- Job: keep soft silicone gel inside a power module, and hold its plastic housing to the copper base until later parts trap it.
- The housing's foot rests directly on the flat base. Foot outline, from the middle of the base: a body 69 x 50 mm with a neck 26.4 mm wide at each end, reaching x = -46 and x = 45.8. The outer wall is 2 mm thick at the foot.
- M5 mounting screws at (±40, ±19) lie outside the outline and must stay dry.
- Two dowels take the sideways loads. Nothing presses the foot down while the joint is made, except a weight.
- Copper and plastic expand differently as the base warms and cools with every load change. Copper wires and thin platings lie in the same closed space, so no corrosive vapour.
- One a module, 10,000 a year.

With no lasting clamp force on the foot, a squeezed gasket would not seal. This is a bead of silicone adhesive, dispensed on the base and cured under the housing, so it seals by bonding. Silicone stays soft enough to follow the two materials as they expand. It has to be a neutral-curing grade, since acetic types give off acid that attacks copper.

The bead is one closed loop, 1.5 mm wide, centred 1.5 mm inside the foot's outline. It follows the necks, and so passes inside all four mounting screws. Most of its width lies under the 2 mm wall.

It is 0.5 mm thick and fills a groove of that depth in the base. The housing can then sit hard on the copper, and the thickness of the bead doesn't depend on the weight used during cure.

The part in CadQuery (millimetres):

```python
"""Base seal."""

import cadquery as cq

BASE_L = 92
WIDTH = 50
MOUNT_Y = 19
SEAL_INSET = 1.5
SEAL_W = 1.5
SEAL_T = 0.5
BODY_X = 34.5
NECK_Y = 13.2
SHROUD_X = 45.8


def case_plan(inset, left, right):
    """The body with its necks from left to right, hollowed round the mounting screws."""
    neck = (
        cq.Workplane("XY")
        .center((left + right) / 2, 0)
        .rect(right - left, 2 * (NECK_Y - inset))
        .extrude(SEAL_T)
    )
    return (
        cq.Workplane("XY")
        .rect(2 * (BODY_X - inset), WIDTH - 2 * inset)
        .extrude(SEAL_T)
        .union(neck)
        .edges("|Z")
        .edges(cq.selectors.BoxSelector((-BODY_X, -NECK_Y, -SEAL_T), (BODY_X, NECK_Y, SEAL_T)))
        .fillet(MOUNT_Y - NECK_Y + inset)
    )


def inner_plan(inset):
    return case_plan(inset, inset - BASE_L / 2, SHROUD_X - inset)


# A bead of neutral (alkoxy) silicone adhesive in a groove keeps the gel in; the dowels, and later parts that trap the housing, take its loads
seal = (
    inner_plan(SEAL_INSET - SEAL_W / 2)
    .edges("|Z and (<X or >X or <Y or >Y)")
    .fillet(SEAL_W / 2)
    .cut(inner_plan(SEAL_INSET + SEAL_W / 2))
)

result = seal
```
